Subject: valve seat for a diaphragm pump's ball checks

A loose rubber ball closes on this seat at every stroke and must seal dry, so that the pump can prime itself. Heights are from the joint face under the seat.

The seat lies in a pocket of 35 mm diameter and 6 mm depth, clamped between two castings. The pocket's mouth widens as a cone to 40.5 mm at the joint, for a 34.5 x 2.65 O-ring round the seat. Above the pocket the passage is 32 mm wide. Below, it is either 24 mm round or a slot of 29 x 20 mm.

The ball is nitrile, 80 Shore A, 25.4 mm in diameter. Ribs stop it with its centre at 17.5 mm; it needs 6 mm of lift.

It passes 100 L/min of diesel, oil or neutral detergent at up to 50 °C, with grit up to 2.5 mm. The shut ball holds 8.3 bar. Seats are wearing parts, changed on a bench with hand tools. There are four in a pump: 12,000 a year.

A ball seals dry on a line, so the seat is a ring with a conical mouth. I turn it from 6061 tube: aluminium suits these liquids, and the cone comes off the lathe true to the bore.

The bore is 18 mm, which passes 100 L/min at 6.5 m/s. The cone stands at 40° to the axis. The ball then touches it on a circle of 25.4 × cos 40° = 19.5 mm, 0.7 mm outside the bore's edge all round. At 45° it would sit on that edge and be cut. The shut ball presses with 0.83 × π/4 × 19.5² = 248 N.

With the cone opening to 24 mm at the top face, the shut ball's centre stands at 11.5 mm, which gives the 6 mm of lift. The gap at the cone is then 6 × sin 40° = 3.9 mm, enough for 2.5 mm grit.

The ring is 6 mm thick, so the castings trap it without screws. At 34.9 mm it slips into its pocket by hand, led by a small chamfer on its upper edge.

The part in build123d (millimetres):

```python
"""Seat."""

from math import radians, tan
from build123d import *

PLAY = 0.1  # comes off the seat's outside diameter, to slip into the pocket
SEAT_D, SEAT_T, SEAT_BORE, SEAT_MOUTH, SEAT_ANGLE = 35, 6, 18, 24, 40
SEAT_OUTSIDE = [((SEAT_D - PLAY) / 2 - inset, z) for inset, z in ((0.5, SEAT_T), (0, SEAT_T - 0.8), (0, 0))]
SEAT_INSIDE = [(SEAT_MOUTH / 2, SEAT_T), (SEAT_BORE / 2, SEAT_T - (SEAT_MOUTH - SEAT_BORE) / 2 / tan(radians(SEAT_ANGLE))), (SEAT_BORE / 2, 0)]


def outline(points, radius=0, corners=()):
    """A closed outline, the listed corners rounded."""
    with BuildSketch() as sketch:
        with BuildLine():
            Polyline(points, close=True)
        make_face()
        if corners:
            fillet([sketch.vertices().sort_by_distance((*points[k], 0))[0] for k in corners], radius)
    return sketch.sketch


points = SEAT_OUTSIDE[::-1] + SEAT_INSIDE
axis = Axis.Z
radius = 0
corners = ()

with BuildPart() as part:
    with BuildSketch(Plane.XZ):
        add(outline(points, radius, corners))
    revolve(axis=axis)

result = part.part
```
